Two joints on a glass lifter are locked by a sprung plunger, and each plunger needs a barrel to guide it. Yearly need: 400.

The barrel sits in a 15 mm steel plate with an M32 x 1.5 thread right through. Count distances outward from the plate's outer face. The plunger's 20 mm body reaches from 28 mm below that face to 9 mm above. Above it the plunger is 12 mm thick up to 28 mm, then a 10 mm stem. A coil spring of 16 mm outside diameter pushes on the shoulder at 9 mm and needs 33 mm of length. The plunger must pull out by 14 mm and no more. A knob on the stem comes to rest 47 mm from the face when the lock is in.

The plunger's tip can take 5.2 kN sideways. The machine stands in the rain.

The barrel guides the plunger, houses the spring and stops the travel at both ends. I make it from C45 hexagon bar, 36 mm across flats: the flats take a spanner, and only the threaded end, the bore and the faces need turning. It is zinc plated against rain.

The M32 x 1.5 thread is 15 mm long, as deep as the plate, with a 2.5 mm undercut so that the hexagon seats on the face. The side force enters at this end, where the plate backs the thin wall.

A 20.1 mm bore gives the plunger about 0.1 mm of play over 24 mm of guidance. It ends at 42 mm: 33 mm above the spring's shoulder, and 14 mm above the end of the plunger's 12 mm part. The last 5 mm have a 10.2 mm hole that passes the stem but not the 12 mm part, so this floor both holds the spring and limits the pull. The outer end, at 47 mm, is the knob's rest.

The model, in build123d:

```python
"""Lock barrel."""

from build123d import *

LEAD, RELIEF_L = 1, 2.5  # lead-in chamfer; undercut at the end of a thread
YOKE_T = 15
LOCK_THREAD = (32, 1.5)
LOCK_FLATS = 36
LOCK_BORE = 20.1
LOCK_FLOOR = 42
LOCK_L = 47
PLUNGER_STEM = 10
DOWN = (Align.CENTER, Align.CENTER, Align.MAX)

r, relief = LOCK_THREAD[0] / 2, LOCK_THREAD[0] / 2 - 0.8 * LOCK_THREAD[1]
with BuildPart() as barrel:  # M32 x 1.5
    with BuildSketch():
        RegularPolygon(LOCK_FLATS / 2, 6, major_radius=False)
    extrude(amount=LOCK_L)
    with BuildSketch(Plane.XZ):
        Polygon((0, -YOKE_T), (r - LEAD, -YOKE_T), (r, LEAD - YOKE_T), (r, -RELIEF_L), (relief, -RELIEF_L), (relief, 0), (0, 0), align=None)
    revolve(axis=Axis.Z)
    with Locations((0, 0, LOCK_FLOOR)):
        Cylinder(LOCK_BORE / 2, LOCK_FLOOR + YOKE_T, align=DOWN, mode=Mode.SUBTRACT)
    Hole(PLUNGER_STEM / 2 + 0.1)

result = barrel.part
```
